A spin rinse dryer has to know its rotor's speed and direction, and must stop it upright before the door opens. Two optical forks read this part on the motor's tail.

- The shaft's tail is 15.98 mm across. The part is clamped between a 19.6 mm shoulder and a hub 66 mm across.
- A 3 mm pin in the hub, at radius 20 mm, sets its angle.
- The forks have slots 3.2 mm wide, open from radius 35 to 44 mm, and read at 38 mm.
- With the rotor upright and seen from the door, the first fork is 16° clockwise from the pin. The second is 45° anticlockwise from the first.
- Upright must be found within 6° at creeping speed; a roller then centres the rotor.
- Top speed is 2,600 rpm, in dry air behind the bowl.
- Yearly need: 150.

Thirty slots and two forks give speed, direction and the upright position from one track.

- **Slot count:** 30 slots are 12° apart, so the forks' 45° is 3.75 pitches. The two signals are a quarter pitch out of step, and their order shows the direction.
- **Slot width, 4 mm:** at radius 38 mm the pitch is 7.96 mm, so slots and bars are nearly equal.
- **Upright mark:** one slot is 6 mm wide. At a steady creep it gives a pulse half as long again, and it lies at the first fork when the rotor is upright.
- **Diameter, 84 mm:** the rim runs 2 mm short of the forks' bottoms.
- **Thickness, 0.91 mm:** this leaves 1.1 mm on each side in the forks.
- **Pin hole, 3.2 mm:** its play of 0.1 mm at radius 20 mm is 0.3°, small beside the 6° allowed.

The pin hole lies in line with the wide slot, so the disc works either way round. With the hole at the brief's angle for the pin, 16° from the wide slot, a disc put on back to front would stop the rotor 32° from upright, where 6° is allowed. The hub's designer is therefore asked to move the pin 16° clockwise, seen from the door, at the same radius of 20 mm. On a hub without that change this disc stops the rotor 16° from upright, so the two must be released together.

It is laser cut from 304 sheet, which is opaque and needs no coating. All holes and slots come from the same cut.

CAD program (CadQuery, mm):

```python
"""Encoder disc. z points to the door; seen from there, it is drawn 126 degrees clockwise from upright."""

import cadquery as cq

TAIL_D = 16
DISC_D = 84
DISC_T = 0.91
DISC_SLOTS = 30
DISC_TRACK_R, DISC_SLOT_L, DISC_SLOT_W, INDEX_SLOT_W = DISC_D / 2 - 4, 4.5, 4, 6
DISC_PIN, DISC_PIN_R = (3, 8), 20
FORK_ANGLES = (20, 65)
UPRIGHT = 126  # the turn that brings it upright

result = (
    cq.Workplane("XY")
    .circle(DISC_D / 2)
    .circle(TAIL_D / 2 + 0.05)
    .extrude(DISC_T)
    .polarArray(DISC_TRACK_R, FORK_ANGLES[0] - UPRIGHT, 360, DISC_SLOTS)
    .rect(DISC_SLOT_L, DISC_SLOT_W)
    .cutBlind(DISC_T)
    .polarArray(DISC_TRACK_R, FORK_ANGLES[0] - UPRIGHT, 360, 1)
    .rect(DISC_SLOT_L, INDEX_SLOT_W)  # the wide slot marks upright
    .cutBlind(DISC_T)
    .polarArray(DISC_PIN_R, FORK_ANGLES[0] - UPRIGHT, 360, 1)  # in line with the wide slot, so that the disc works either way round
    .circle((DISC_PIN[0] + 0.2) / 2)
    .cutBlind(DISC_T)
)
```
